A pallet robot carries its load on a welded steel frame, and this member closes the frame at each end. It lies across the direction of travel and joins two short corner members, 30 mm wide and 50 mm high, that meet it at 66° to its axis; the joints' centres are 739.5 mm apart. Its top must lie level with theirs, because the pallet's end boards rest on it. The worst case is one pallet block in mid-span that presses with 1.5 kN, an eighth of the 1,200 kg load. Floors are sometimes wet. The yearly number is 400.

The member has to match its neighbours' 30 x 50 mm outline so that the corners close and the top is level. Rectangular steel tube of that size does this without any machining, so the part is one length of S355 tube with two saw cuts.

Both ends are mitred at 33°, half of the 66° turn. The two tubes then meet in equal faces, with a weld all round. The outer side is 759 mm long and the inner side 720 mm.

A 2.5 mm wall is enough. Taken as simply supported, the tube sees 1.5 kN × 740 mm / 4 = 278 N m. Standing 50 mm high, it has a section modulus of 4,500 mm³, which gives 62 MPa. The welded ends make it stiffer still.

It needs no holes. Powder coating follows once the frame is welded.

The part in build123d (millimetres):

```python
"""End tube."""

import math
from build123d import *

ADAPTER_X = 424
ADAPTER_Y = 600
TAPER_Y = 500
ADAPTER_TAPER = 24
TUBE_H = 50
TUBE_W = 30
TUBE_WALL = 2.5
SIDES = (1, -1)
CUT = Mode.SUBTRACT
OUT = (0, 1, 0)


def rounded(w, h, r, place=Plane.XY):
    with BuildSketch(place) as shape:
        SlotOverall(w, h) if 2 * r >= h else RectangleRounded(w, h, r)
    return shape.sketch


def box_tube(w, h, wall, y0, y1):
    """Rectangular hollow section, EN 10219, along y."""
    extrude(rounded(w, h, 2 * wall, Plane.XZ.offset(-y0)), y1 - y0, dir=OUT)
    extrude(rounded(w - 2 * wall, h - 2 * wall, wall, Plane.XZ.offset(-y0)), y1 - y0, dir=OUT, mode=CUT)


def mitre(y, way, angle):
    """Saws a tube off through (0, y); the cut moves along y by tan(angle) times x."""
    split(bisect_by=Plane(origin=(0, y, 0), z_dir=(-way * math.tan(math.radians(angle)), way, 0)), keep=Keep.BOTTOM)


TAPER_RAD = math.radians(ADAPTER_TAPER)
SIDE_TUBE_X = ADAPTER_X - TUBE_W / 2
SIDE_TUBE_Y = TAPER_Y - TUBE_W / 2 * math.tan(TAPER_RAD / 2)
END_TUBE_Y, END_MITRE = ADAPTER_Y - TUBE_W / 2, (90 - ADAPTER_TAPER) / 2
CORNER_TUBE_L = (END_TUBE_Y - SIDE_TUBE_Y) / math.cos(TAPER_RAD)
END_TUBE_X = SIDE_TUBE_X - CORNER_TUBE_L * math.sin(TAPER_RAD)

with BuildPart() as tube:
    box_tube(TUBE_W, TUBE_H, TUBE_WALL, -ADAPTER_X, ADAPTER_X)
    for way in SIDES:
        mitre(way * END_TUBE_X, way, way * END_MITRE)

result = tube.part
```
